Dirt can reach the balls of a linear guide from below, through the gap between the block's leg and the rail's foot. This part closes that gap along the whole block. x from the rail's middle, y from the bed; one side shown.

- Carrier: a nylon sole with its underside at y 6.7, x 13.2 to 20.5, 77.4 long. It is 1.3 thick, with five 1.6 mm through holes at x 15, pitch 16.
- Rail foot: ground flank at 45 degrees, from (11.5, 5.5) up to (7.5, 9.5); the block slides along it at up to 2 m/s.
- Rubber end seals face each other 78 mm apart; no open slit may remain there.
- The end caps leave room out to x 16.6.
- At least 5 mm clear of the bed.
- Light drag; grease, coolant mist and chips; 0 to 60 °C.
- 400,000 a year.

I mould the seal in TPU straight onto the sole, which saves a fitting step and keeps the long strip from shrinking. Five studs fill the holes and key it in place.

On the sole it is 0.8 thick, so its underside is at y 5.9, above the 5 mm limit. A free lip runs 2.8 mm inward and thins to 0.6 at the tip, which is thin enough to bend lightly and thick enough to fill in the mould.

The tip's lower edge reaches x 10.4, where the flank stands at 10.9. The lip is therefore pushed back by 0.5 and stays in contact as it wears.

The strip is 78.2 long between end seals 78 apart, so each end presses in by 0.1 and closes the corner.

CAD program (build123d, mm):

```python
"""Bottom seal. Moulded onto the sole and keyed through it. The lip lies on the flank of the rail's foot; its ends press on the end seals."""

from build123d import *

RAIL_W = 23
FOOT_H = 5.5
BODY_L = 58
LEG_Y = 8
PLAY = 0.1
CAP_T = 10
SOLE_IN = 13.2
SOLE_Y = 6.7
BOTTOM_OUT, BOTTOM_T, BOTTOM_LIP_T, BOTTOM_GRIP = 16.5, 0.8, 0.6, 0.5
KEY, KEY_X, KEY_PITCH, KEY_COUNT = 1.6, 15, 16, 5  # studs of the seal in the sole
ABOVE = (Align.CENTER, Align.CENTER, Align.MIN)
KEYS = [Location((KEY_X, SOLE_Y, (i - KEY_COUNT // 2) * KEY_PITCH), (-90, 0, 0)) for i in range(KEY_COUNT)]

under, tip = SOLE_Y - BOTTOM_T, SOLE_Y - BOTTOM_LIP_T
reach = RAIL_W / 2 + FOOT_H - tip - BOTTOM_GRIP
with BuildPart() as seal:
    with BuildSketch():
        Polygon((reach, SOLE_Y), (reach, tip), (SOLE_IN, under), (BOTTOM_OUT, under), (BOTTOM_OUT, SOLE_Y), align=None)
    extrude(amount=BODY_L / 2 + CAP_T + PLAY, both=True)
    with Locations(KEYS):
        Cylinder(KEY / 2, LEG_Y - SOLE_Y, align=ABOVE)

result = seal.part
```
